On a fixed steel pin, Ø2 h6, inside a servo runs a small compound gear; this is its pinion. It has to carry an aluminium wheel, bore 3 mm and 0.9 mm thick, pressed on at one end and flush with it. It drives a brass wheel of 44 teeth, module 0.3, 20°, profile shift -0.4, at 8.25 mm centres and a ratio of 4. Measured from the aluminium wheel's inner face, the brass wheel lies between 0.5 and 1.7 mm, and the next gear on the pin begins at 2.2 mm. Expect 31 mN m at stall and up to 3,440 rpm. Everything is greased, with some fine dust. Make 20,000 a year.

Eleven teeth give the ratio of 4, and a shift of +0.4 keeps their roots from being undercut. The root diameter is then 2.79 mm, which leaves 0.385 mm of wall round a 2.02 mm bore. That bore gives the pin 0.02 mm of play, of which the quench and the wheel's press may take up to 0.015 mm.

The wall is thin, and the teeth take 31 mN m / 1.65 mm = 19 N while sliding in dusty grease. I therefore use case-hardening steel 16MnCr5: turned and reamed from bar, hobbed, hardened, then ground on the shank.

The shank is 3.03 mm, for a 0.03 mm press in the wheel. It is larger than the tooth roots, so a hob could not stop short of it. The tooth gaps simply run on through the shank, and the lands between them grip the wheel.

The toothed length is 2.1 mm. It covers the brass wheel with at least 0.4 mm over at each side and leaves 0.1 mm to the next gear.

CAD program (CadQuery, mm):

```python
"""First pinion. z = 0 is the toothed end, beside the next gear on the pin; the aluminium wheel's inner face is at z = 2.1, and the brief measures from there down toward z = 0."""

from math import acos, cos, pi, radians, sin, tan
import cadquery as cq

BREAK = 0.1
PRESSURE_ANGLE, BACKLASH = 20, 0.01  # off each tooth
MODULE, TEETH, SHIFT = 0.3, 11, 0.4

tip_d = MODULE * (TEETH + 2 + 2 * SHIFT)
root_d = MODULE * (TEETH - 2.5 + 2 * SHIFT)

PIN_D = 2
PIN_PLAY = 0.02  # in the reamed bore, of which the quench and the wheel's press take up to 0.015
GEAR_BORE = PIN_D + PIN_PLAY
PRESS = 0.03
FIRST_WHEEL_T, FIRST_SEAT, FIRST_PINION_B = 0.9, 3, 2.1


def turned(points):
    """A round piece, from the (radius, z) corners of its half section."""
    return cq.Workplane("XZ").polyline(points).close().revolve(360, (0, 0), (0, 1))


def tooth_gap(length):
    """One gap of the involute gear, centred on +x; its root circle lies inside the base circle."""
    angle, pitch_r = radians(PRESSURE_ANGLE), MODULE * TEETH / 2
    base_r, root_r, out_r = pitch_r * cos(angle), root_d / 2, tip_d / 2 + 0.03
    thickness = MODULE * (pi / 2 + 2 * SHIFT * tan(angle)) - BACKLASH

    def flank(r, side):
        roll = acos(min(base_r / r, 1))
        half = pi / TEETH - thickness / (2 * pitch_r) - (tan(angle) - angle) + tan(roll) - roll
        return r * cos(half), side * r * sin(half)

    mid_r = base_r + 0.4 * (out_r - base_r)
    return (
        cq.Workplane("XY")
        .moveTo(*flank(root_r, -1))
        .threePointArc((root_r, 0), flank(root_r, 1))
        .lineTo(*flank(base_r, 1))
        .threePointArc(flank(mid_r, 1), flank(out_r, 1))
        .lineTo(out_r + MODULE, 0)
        .lineTo(*flank(out_r, -1))
        .threePointArc(flank(mid_r, -1), flank(base_r, -1))
        .close()
        .extrude(length)
    )


width = FIRST_PINION_B
wheel_bore = FIRST_SEAT
shank = FIRST_WHEEL_T

tip, press, bore = tip_d / 2, (wheel_bore + PRESS) / 2, GEAR_BORE / 2
part = turned([(bore, 0), (tip - BREAK, 0), (tip, BREAK), (tip, width), (press, width), (press, width + shank - BREAK), (press - BREAK, width + shank), (bore, width + shank)])

# a tooth stands on +x
gap = tooth_gap(width + shank)
for i in range(TEETH):
    part = part.cut(gap.rotate((0, 0, 0), (0, 0, 1), (i + 0.5) * 360 / TEETH))

result = part
```
